Design the frame that stands across a cargo drone's fuselage just ahead of the front wing bolts. It hangs the load from the structure above and supports the back skin. Centre plane x 0, z up from the ground.

- Fuselage there, outside its 1 mm skin: half width 176 at z 450, crown at z 610.
- Two 15 mm square longerons pass at x ±20, z 572.5. Cable bundles of up to 15 mm pass at x ±44, z 566.
- A fuel tank, 246 wide with its top at z 552 and R40 upper corners, passes underneath with a 2 mm pad on top.
- Two level sills, 6 mm plywood, underside at z 450, reach from x 125 to the skin. They may be notched.
- Under them the cargo shell, when it is lifted to unlatch, comes up to z 438.5, and beyond x 157 to z 444.5.
- An aluminium yoke for the wing is bonded to its aft face, above z 554.

In a 9 g landing each sill pulls down on it with 500 N. 30 a year.

All the load lies in the plane of the frame, so a flat board suits it: 6 mm birch plywood, laser-cut and varnished.

The frame is an arch over the tank. Its opening is 254 mm wide, reaches z 554 and has R44 corners, so it clears the tank's sides by 4 mm and rests on the pad.

Glue alone on top of a sill would be pulled apart. Each foot therefore passes through a notch in the sill and hooks 8 mm outward beneath it. The hook is 9.8 mm deep, so 500 N shears it at 8.5 MPa; birch plywood bears about 9.5. The sides and end of the notch add about 230 mm² of glue in shear, at 2.2 MPa if it carried everything.

The foot's neck is 16 mm wide. The longeron holes are 15.3 mm square, for a glue line, and the cable holes are 16 mm.

The part in CadQuery (millimetres):

```python
"""Front wing frame. The sills, and with them the tank and the cargo, hang in the hooks at its feet.
The part is drawn lying flat: its y is the height above the ground, and its z runs forward from the aft face."""

import math
import cadquery as cq

SIDES = (1, -1)  # port, starboard
SKIN = 1
BOND = 0.18  # epoxy line under a formed skin
LINING = SKIN + BOND
DRAFT = 1.5  # the skin leans in from the waist and from the centre plane
WAIST = 450  # the joint between the back and the cargo shell
NOSE_Y = -880
CONE_Y = 1200
TAIL_Y = 1550
NOSE_Z, NOSE_R, TAIL_Z, TAIL_R = 300, 80, 545, 37
HULL = [  # y, half width, keel, crown, widest line, fullness above and below it
    (NOSE_Y, NOSE_R, NOSE_Z - NOSE_R, NOSE_Z + NOSE_R, NOSE_Z, 2, 2),
    (-760, 118, 203, 448, 335, 2.1, 2.3),
    (-600, 148, 196, 516, 388, 2.15, 2.6),
    (-450, 166, 195, 564, 432, 2.2, 2.8),
    (-330, 174, 196, 589, WAIST, 2.25, 2.9),
    (-100, 179, 198, 610, WAIST, 2.35, 2.9),
    (100, 174, 200, 610, WAIST, 2.4, 2.9),
    (345, 160, 212, 604, WAIST, 2.35, 2.7),
    (500, 144, 245, 600, 456, 2.3, 2.5),
    (700, 120, 308, 597, 472, 2.3, 2.35),
    (900, 96, 375, 595, 492, 2.25, 2.25),
    (1100, 75, 432, 594, 514, 2.15, 2.15),
    (CONE_Y, 65, 455, 593, 524, 2.1, 2.1),
    (1400, 48, 490, 587, 538, 2, 2),
    (TAIL_Y, TAIL_R, TAIL_Z - TAIL_R, TAIL_Z + TAIL_R, TAIL_Z, 2, 2)]
LIGHT_FRAME_T = 6
ARCH_FRAME_Z = 554
YOKE_T = 2
YOKE_BOSS = (66, 14.5)
TUBE = 15
TUBE_R = 2
TUBE_PLAY = 0.3
LONGERON_X = 20
LONGERON_Z = 572.5
LOOM_X, LOOM_Z, LOOM_D = 44, 566, 16  # cable holes beside the longerons
SILL_T = 6
BAY_HALF = 125
HOOK_NECK_X, HOOK_TIP_X, HOOK_DEPTH, HOOK_PLAY = 143, 151, 10, 0.2  # the wing frames' feet are halved into the sills and hook under them
TANK_R = 40
BOLT_YS = (58, 136)
YOKE_YS = [y - way * (YOKE_BOSS[1] + YOKE_T) / 2 for y, way in zip(BOLT_YS, SIDES)]  # the middles of their webs
ARCH_FRAME_YS = [y - way * (YOKE_T + LIGHT_FRAME_T) / 2 for y, way in zip(YOKE_YS, SIDES)]


def between(rows, y):
    """The row at y, on smooth curves that pass through the given rows and never overshoot them."""
    k = min(max(sum(row[0] <= y for row in rows) - 1, 0), len(rows) - 2)
    step = rows[k + 1][0] - rows[k][0]
    t = (y - rows[k][0]) / step

    def slope(i, j):
        rates = [(b[j] - a[j]) / (b[0] - a[0]) for a, b in zip(rows[max(i - 1, 0):i + 1], rows[max(i, 1):i + 2])]
        p, q = rates[0], rates[-1]
        return 2 * p * q / (p + q) if p * q > 0 else 0

    return [(1 - t) ** 2 * ((1 + 2 * t) * rows[k][j] + t * step * slope(k, j)) + t * t * ((3 - 2 * t) * rows[k + 1][j] + (t - 1) * step * slope(k + 1, j)) for j in range(1, len(rows[0]))]


def skin_point(y, angle, inset=0.0):
    """A point of the skin at station y, so many degrees up from the port side, and inset below the surface."""
    if inset:
        lengthwise = skin_point(y + 1, angle) - skin_point(y - 1, angle)
        normal = lengthwise.cross(skin_point(y, angle + 1) - skin_point(y, angle - 1)).normalized()
        return skin_point(y, angle) - cq.Vector(normal.x, 0, normal.z) * (inset / (1 - normal.y ** 2))
    half, keel, crown, widest, upper, lower = between(HULL, y)
    c, s = math.cos(math.radians(angle)), math.sin(math.radians(angle))
    high, power = (crown - widest, upper) if s > 0 else (widest - keel, lower)
    r = (abs(c) ** power + abs(s) ** power) ** (-1 / power)
    x, z, lean = half * r * c, high * r * s, math.tan(math.radians(DRAFT))
    return cq.Vector(x * (1 - lean * abs(z) / half * c * c), y, widest + z * (1 - lean * abs(x) / high * s * s))


def frame_outline(place, thickness, inset=LINING):
    """The outline, in its own plane, of a frame that stands with its aft face at place and clears the skin with both faces."""
    points = []
    for angle in range(270, 630, 6):
        edges = []
        for y in (place, place - thickness):
            point = skin_point(y, angle, inset)
            edges.append((abs(point.x) + abs(point.z - between(HULL, y)[3]), point.x, point.z))
        points.append(min(edges)[1:])
    return points


place = ARCH_FRAME_YS[0] + LIGHT_FRAME_T / 2
outline = frame_outline(place, LIGHT_FRAME_T)

frame = (
    cq.Workplane("XY")
    .spline(outline, periodic=True, parameters=list(range(len(outline) + 1)), makeWire=True)
    .extrude(LIGHT_FRAME_T)
    .cut(cq.Workplane("XY").rect(400, 2 * (WAIST + SILL_T)).extrude(LIGHT_FRAME_T))
)

# feet with their hooks
feet = cq.Workplane("XY", origin=(0, WAIST - HOOK_DEPTH, 0))
frame = frame.union(
    feet.box(2 * HOOK_NECK_X, HOOK_DEPTH + SILL_T, LIGHT_FRAME_T, centered=(True, False, False))
).union(
    feet.box(2 * HOOK_TIP_X, HOOK_DEPTH - HOOK_PLAY, LIGHT_FRAME_T, centered=(True, False, False))
)

# cargo bay
bay = (
    cq.Workplane("XY", origin=(0, WAIST - 50, 0))
    .rect(2 * BAY_HALF + 4, 2 * (ARCH_FRAME_Z - WAIST + 50))
    .extrude(LIGHT_FRAME_T)
    .edges("|Z")
    .fillet(TANK_R + 4)
)
frame = frame.cut(bay)

# holes for the longerons and the looms
for side in SIDES:
    longeron = (
        cq.Workplane("XY", origin=(side * LONGERON_X, LONGERON_Z, 0))
        .rect(TUBE + TUBE_PLAY, TUBE + TUBE_PLAY)
        .extrude(LIGHT_FRAME_T)
        .edges("|Z")
        .fillet(TUBE_R)
    )
    loom = cq.Workplane("XY", origin=(side * LOOM_X, LOOM_Z, 0)).circle(LOOM_D / 2).extrude(LIGHT_FRAME_T)
    frame = frame.cut(longeron).cut(loom)

result = frame
```
